- Hangs a distance sensor under a robot's cover, close behind a dark window.
- Datum: the sensor's optical axis, which is level, and the plane of the sensor's back.
- Sensor: 6 g, body 19 × 16 mm, two ears for M3 screws 27 mm apart at the height of the axis. The screws go in from the window's side; the lead leaves downward.
- Cover: two plastic bosses, 18 mm apart, for 2.9 mm tapping screws driven from below. Their ends lie 19 mm above the axis and 12.2 mm behind the sensor's back.
- A foam frame between sensor and window pushes back with a few newtons and must stay evenly squeezed.
- Three per robot, so 12,000 a year.

The sensor's back is upright and the bosses end in a level plane, so one right-angle bend joins them. I use 2 mm aluminium 5052, laser-cut and bent once. It is light, and stiff enough to hold the foam's squeeze.

The strip is 37 mm wide. With the ears' screws 27 mm apart, that leaves 5 mm from their centres to the strip's edges. M3 press nuts ask for 4.8 mm, or the edge bulges and the nut holds less; a 36 mm strip would leave only 4.5 mm. The screws' 4.2 mm holes take the press nuts from behind, so no loose nut has to be held while the sensor is screwed on, before the bracket goes under the cover. The upright face ends 8 mm below the axis, level with the sensor's body, and leaves the lead free.

The foot runs back from the window under the two bosses and ends 6 mm behind their centres. Its 3.4 mm holes give the 2.9 mm screws 0.25 mm of play all round, so the sensor can be set square to the window before they are tightened.

The model, in CadQuery:

```python
"""Sensor bracket.

The sensor looks to -y and z points up. The optical axis lies at x = 0, z = 0, and the sensor's back at y = -193.2, measured from the robot's middle.
"""

from math import radians, tan
import cadquery as cq

TURN_R = 215
WAIST_Z = 55
DRAFT = 1
PANE_SUNK = 0.3
PANE_T = 1.5
CLEAR_M3 = 3.4
CLINCH_M3 = 4.2
SHEET_T, BLANK_R = 2, 3
RANGER_PITCH, RANGER_FOOT_Y, RANGER_BRACKET_W, RANGER_HANG = 27, -181, 37, 19  # the brackets hang on the cover that carries the pane
RANGER_SCREW_PITCH = 18  # of the cover's bosses
RANGER_Z = (89.3, 87, 89.3)
RANGER_BODY, RANGER_HEAD = (19, 16, 16), (11, 6, 2)
GASKET_FITTED = 1.4
SIDES = (-1, 1)
FAR = 300


def lean(height, angle=DRAFT):
    return height * tan(radians(angle))


RANGER_SCREWS = [(side * RANGER_SCREW_PITCH / 2, RANGER_FOOT_Y) for side in SIDES]
PANE_R = TURN_R - PANE_SUNK - PANE_T - lean(RANGER_Z[0] - WAIST_Z)  # its inner face
RANGER_Y = GASKET_FITTED + RANGER_HEAD[2] + RANGER_BODY[2] + SHEET_T / 2 - PANE_R

back, front = RANGER_Y - SHEET_T / 2, RANGER_Y + SHEET_T / 2
foot_end, bottom = RANGER_FOOT_Y + 6, -RANGER_BODY[1] / 2

# A strip with a square bend of one thickness' inside radius
piece = (
    cq.Workplane("YZ")
    .polyline([
        (back, bottom),
        (front, bottom),
        (front, RANGER_HANG - SHEET_T),
        (foot_end, RANGER_HANG - SHEET_T),
        (foot_end, RANGER_HANG),
        (back, RANGER_HANG),
    ])
    .close()
    .extrude(RANGER_BRACKET_W / 2, both=True)
    .edges("|X and <Y and >Z")
    .fillet(2 * SHEET_T)
    .edges(cq.selectors.NearestToPointSelector((0, front, RANGER_HANG - SHEET_T)))
    .fillet(SHEET_T)
    .edges("(|Y and <Z) or (|Z and >Y)")
    .fillet(BLANK_R)
)

screw_holes = cq.Workplane("XY").pushPoints(RANGER_SCREWS).circle(CLEAR_M3 / 2).extrude(RANGER_HANG)
clinch_holes = (
    cq.Workplane("XZ")
    .pushPoints([(side * RANGER_PITCH / 2, 0) for side in SIDES])
    .circle(CLINCH_M3 / 2)
    .extrude(FAR)
)

result = piece.cut(screw_holes).cut(clinch_holes)
```
